The controller of a recycling bin sits in a box below the opening where people drop half-full cups, and the box needs a closure that keeps drips out and comes off for service. The box is 138 mm wide and 166 mm high with an open front; measured from its back, its rim ends at 45.2 mm and four M3 spacers at 46.6 mm, standing 55 mm to each side of the middle, 68 mm above and 32 mm below mid-height, and a 2 mm foam seal is to lie between rim and closure. A post lies against the back of the box, and 150 bins are built each year.

Drips come from above, so the top joint is the one to protect. The lid is a flat 1.5 mm sheet of 5052, laser cut, with one fold: a roof that reaches back over the box. One bend needs no corner joints.

The roof is 47 mm deep overall and ends 1.1 mm short of the post, so the whole top of the box is covered. It stands 3.5 mm above the box, room enough to put the lid straight on. The sheet laps 2 mm past the box at the sides and foot, which backs the foam fully.

Four 3.4 mm holes meet the spacers. These set the lid's distance, so the rim presses 0.6 mm into the foam however hard the screws are driven. The lid is tumbled for smooth edges and anodised black.

CAD program (CadQuery, mm):

```python
"""Controller lid. Its roof laps over the box and sheds drips.

Its inner face is z = 0, 46.6 in front of the box's back, and z points away from the box; y is up from the box's mid-height.
"""

import cadquery as cq

CLEAR = {2: 2.4, 2.2: 2.5, 2.5: 2.9, 2.9: 3.2, 3: 3.4, 4: 4.5, 5: 5.5, 6: 6.6}  # clearance hole by screw
BOX_T = 1.5
BOX_W = 138
BOX_Z = (716, 882)
BOARD_Z = 817
BOARD_HOLES = (110, 100)
LID_ROOF = 47
LID_LAP = 2


def grid(width, height, x=0, y=0):
    """The four corners of a rectangle about (x, y)."""
    return [(x + i * width / 2, y + j * height / 2) for i in (-1, 1) for j in (-1, 1)]


BOX_H = BOX_Z[1] - BOX_Z[0]
BOX_MID = sum(BOX_Z) / 2
BOARD_POSTS = grid(*BOARD_HOLES, y=BOARD_Z - BOX_MID)

top = BOX_H / 2 + LID_LAP + 2 * BOX_T
result = (
    cq.Workplane("YZ")
    .moveTo(-BOX_H / 2 - LID_LAP, BOX_T)
    .lineTo(top - 2 * BOX_T, BOX_T)
    .tangentArcPoint((top, -BOX_T), relative=False)
    .lineTo(top, BOX_T - LID_ROOF)
    .lineTo(top - BOX_T, BOX_T - LID_ROOF)
    .lineTo(top - BOX_T, -BOX_T)
    .tangentArcPoint((top - 2 * BOX_T, 0), relative=False)
    .lineTo(-BOX_H / 2 - LID_LAP, 0)
    .close()
    .extrude(BOX_W / 2 + LID_LAP, both=True)
    .copyWorkplane(cq.Workplane("XY", origin=(0, 0, BOX_T)))
    .pushPoints(BOARD_POSTS)
    .hole(CLEAR[3], BOX_T)
)
```
